Raising a toy's solar panel is the job of this arm, which swings by hand between upright and 78° back, carries little more than 10 g and is needed 200,000 times a year. From its foot pivot (x forward, z up, mm) it turns in 3.2 bores that start 5.4 and end 7.3 either side of centre, and 34.5 higher it carries a head on two ears with 3.2 bores, 3.95 to 5.25 from centre; folded, the arm lies between cheeks 8.1 apart and its top drops between walls 10.8 apart. Fixed 4 mm bosses at (-5.35, -5.7) and (-16.1, 1.0) are there to stop it upright and folded, and a springy finger, rooted on the right and free on the left, lies 7.7 from the foot pivot, 42° forward of straight down, to click it upright.

The arm has pivots, stops and a click to provide, so I make it one ABS moulding with pegs instead of separate pins. It is 7.6 mm wide, which leaves 0.25 mm to each cheek.

The foot's pegs are 3.0 mm across and reach 7.1 mm from centre; shoulders out to 5.25 mm keep the arm central. The top pegs end at 5.25 mm too, so they pass between the walls as the arm folds.

A heel runs 7 mm below the foot. Its flat back meets the first boss when the arm is upright. A straight arm would strike the second boss at about 67°, so this one bows 3 mm forward between 10 and 21 mm up and reaches its full 78°.

The heel itself clears the finger. Only a nib on its left side, 8.2 mm from the pivot, must bend it, by about 0.5 mm, near its free end where it gives most easily.

A channel in the back leaves walls of about 1.2 mm, with a rib between the foot's pegs.

CAD program (FreeCAD, mm):

```python
"""Mast."""

import math
import FreeCAD as App
import Part
from FreeCAD import Vector

RIB = 1.2
DRAFT = 1.0
PIVOT_D = 3.0
RIGHT, LEFT = -1, 1
PLATE_DEPTH = 7.7
ARM = 34.5
MAST_HALF, MAST_R, MAST_BOW, MAST_BEND = 3.8, 3.3, 3.0, (10, 21)  # it bows forward between these heights
MAST_HEEL = 7.0
MAST_NIB = [(0, -MAST_HEEL), (4.2, -MAST_HEEL), (4.6, -5.5), (MAST_R - 0.3, -3.1)]  # on the heel's left side
POST_OUT = 5.25


def lean(height, angle=DRAFT):
    return abs(height) * math.tan(math.radians(angle))


def outline(corners):
    """A flat face through the corners, with their radii."""
    spots, ends = [Vector(c[0], c[1], 0) for c in corners], []
    for k, corner in enumerate(corners):
        tip = spots[k]
        if len(corner) == 2:
            ends.append((tip,))
            continue
        before = (tip - spots[k - 1]).normalize()
        after = (spots[(k + 1) % len(spots)] - tip).normalize()
        turn = math.atan2(before.cross(after).z, before.dot(after))
        inward = Vector(0, 0, 1).cross(before + after).normalize()
        radius = corner[2]
        run, rise = radius * math.tan(abs(turn) / 2), math.copysign(radius / math.cos(turn / 2) - radius, turn)
        ends.append((tip - before * run, tip + inward * rise, tip + after * run))
    edges = []
    for here, there in zip(ends, [*ends[1:], ends[0]]):
        if len(here) == 3:
            edges.append(Part.Arc(*here).toShape())
        edges.append(Part.LineSegment(here[-1], there[0]).toShape())
    return Part.Face(Part.Wire(edges))


def both_sides(corners):
    """A whole outline from its half."""
    return [*corners, *[(u, -v) for u, v in corners[::-1]]]


def side(corners, depth, length):
    """An outline of (x, z) at that depth to the right of centre (-y), extruded to the right."""
    face = outline(corners)
    face.Placement = App.Placement(Vector(0, -depth, 0), App.Rotation(Vector(1, 0, 0), 90))
    return face.extrude(Vector(0, -length, 0))


def plan(corners, z, height):
    """An outline of (x, y) at that height, extruded upward."""
    return outline(corners).translated(Vector(0, 0, z)).extrude(Vector(0, 0, height))


def pin(diameter, z, hand, root, tip, lead=0.0):
    """A crosswise pin or boss at height z, from root out to tip, with a lead-in."""
    radius, out = diameter / 2, Vector(0, hand, 0)
    shape = Part.makeCylinder(radius, tip - lead - root, Vector(0, hand * root, z), out)
    if lead:
        shape = shape.fuse(Part.makeCone(radius, radius - lead, lead, Vector(0, hand * (tip - lead), z), out))
    return shape


def waist(half, reach=7.0):
    """The plan of a link that is half wide at its parting and has draft to front and back."""
    return both_sides([(-reach, half - lean(reach)), (0, half), (reach, half - lean(reach))])


def mast_edge(ahead):
    """The bowed run of the mast's front or back, upward."""
    return [(ahead, 1.5), *[(ahead + MAST_BOW, z, 14) for z in MAST_BEND], (ahead, ARM - 2)]


def mast_side():
    r = MAST_R
    return [(-r, -MAST_HEEL, 0.6), (r, -MAST_HEEL, r), *mast_edge(r), (r, ARM + r, r - 0.3), (-r, ARM + r, r - 0.3), *mast_edge(-r)[::-1]]


def mast_channel(w=RIB):
    """The hollow in the mast's back, with a rib between the foot's pivots."""
    front = MAST_R - w
    hollow = side([(-5, w - MAST_HEEL + 0.1), (front - 0.1, w - MAST_HEEL + 0.3, 2), *mast_edge(front), (front - 0.1, ARM + MAST_R - w - 0.3, 1.7), (-5, ARM + MAST_R - w - 0.1)], -4, 8)
    hollow = hollow.common(plan(both_sides([(-5, MAST_HALF - w), (7, MAST_HALF - w - lean(12))]), -8, ARM + 16))
    rib = side([(-6, -RIB / 2 + 0.05), (MAST_R, -RIB / 2 - 0.08), (MAST_R, RIB / 2 + 0.08), (-6, RIB / 2 - 0.05)], -4, 8)
    return hollow.cut(rib)


mast = side(mast_side(), -(MAST_HALF + 1), 2 * (MAST_HALF + 1))
mast = mast.common(plan(waist(MAST_HALF), -8, ARM + 16))
mast = mast.fuse(side(MAST_NIB, 0.1 - MAST_HALF, RIB)).removeSplitter()
mast = mast.cut(mast_channel())
for hand in (RIGHT, LEFT):
    mast = mast.fuse(pin(4.4, 0, hand, MAST_HALF - 0.5, POST_OUT))
    mast = mast.fuse(pin(PIVOT_D, 0, hand, MAST_HALF, PLATE_DEPTH - 0.6, 0.2))
    mast = mast.fuse(pin(PIVOT_D, ARM, hand, MAST_HALF - 0.5, POST_OUT, 0.2))

result = mast.removeSplitter()
Part.show(result)
```
